- Holds the upper plate of a small drone 25 mm above the lower one, at four places.
- Both plates are 2 mm thick with 3.2 mm holes on the post's axis. An M3 x 8 screw comes through each, so 6 mm of it reaches past the plate.
- Soft clips with 5.2 mm bores push over the post and must grip it within 4 mm of either end.
- At two of the places a circuit board comes within 3.7 mm of the axis on one side and a radio within 3.8 mm on the other.
- Worst load: a 69 N knock from the battery, in any direction, taken by one post alone.
- Outdoor use, wet grass.
- 8,000 a year.

The post has to be short, stiff and tapped at both ends, which makes it a bar-lathe part in 7075, anodised.

The ends are 5.5 mm across, so a 5.2 mm clip is stretched by 0.3 mm and grips, and the neighbours at 3.7 mm stay clear. Between the ends the post narrows in one long arc to 4.6 mm, which saves weight where nothing mates.

A 2.5 mm hole runs right through and serves as the tapping drill for both M3 threads. Each thread is 7.5 mm deep, so the 6 mm of screw never bottoms.

A sideways 69 N on one post with both ends held gives 69 x 12.5 = 863 N mm. At the end grooves, 5.1 mm outside and 3 mm inside, that is about 75 MPa against 500, so thread and grip set the size, not the load. Two grooves 0.2 mm deep ring each end.

The part in build123d (millimetres):

```python
"""Long standoff."""

from build123d import *

BAY_H = 25
POST_D, POST_WAIST, POST_END, POST_THREAD = 5.5, 4.6, 3, 7.5
POST_RINGS, POST_RING_W, POST_RING_DEPTH = (0.9, 1.9), 0.5, 0.2
UP = (Align.CENTER, Align.CENTER, Align.MIN)
length = BAY_H

r = POST_D / 2
with BuildPart() as post:
    with BuildSketch(Plane.XZ):
        with BuildLine():
            Polyline((r, length - POST_END), (r, length), (0, length), (0, 0), (r, 0), (r, POST_END))
            ThreePointArc((r, POST_END), (POST_WAIST / 2, length / 2), (r, length - POST_END))
        make_face()
        with Locations([(r, z) for ring in POST_RINGS for z in (ring, length - ring)]):
            Rectangle(2 * POST_RING_DEPTH, POST_RING_W, mode=Mode.SUBTRACT)
    revolve(axis=Axis.Z)
    Cylinder(2.5 / 2, length, align=UP, mode=Mode.SUBTRACT)
    with Locations((0, 0, 0), (0, 0, length - POST_THREAD)):
        Cylinder(3 / 2, POST_THREAD, align=UP, mode=Mode.SUBTRACT)

result = post.part
```
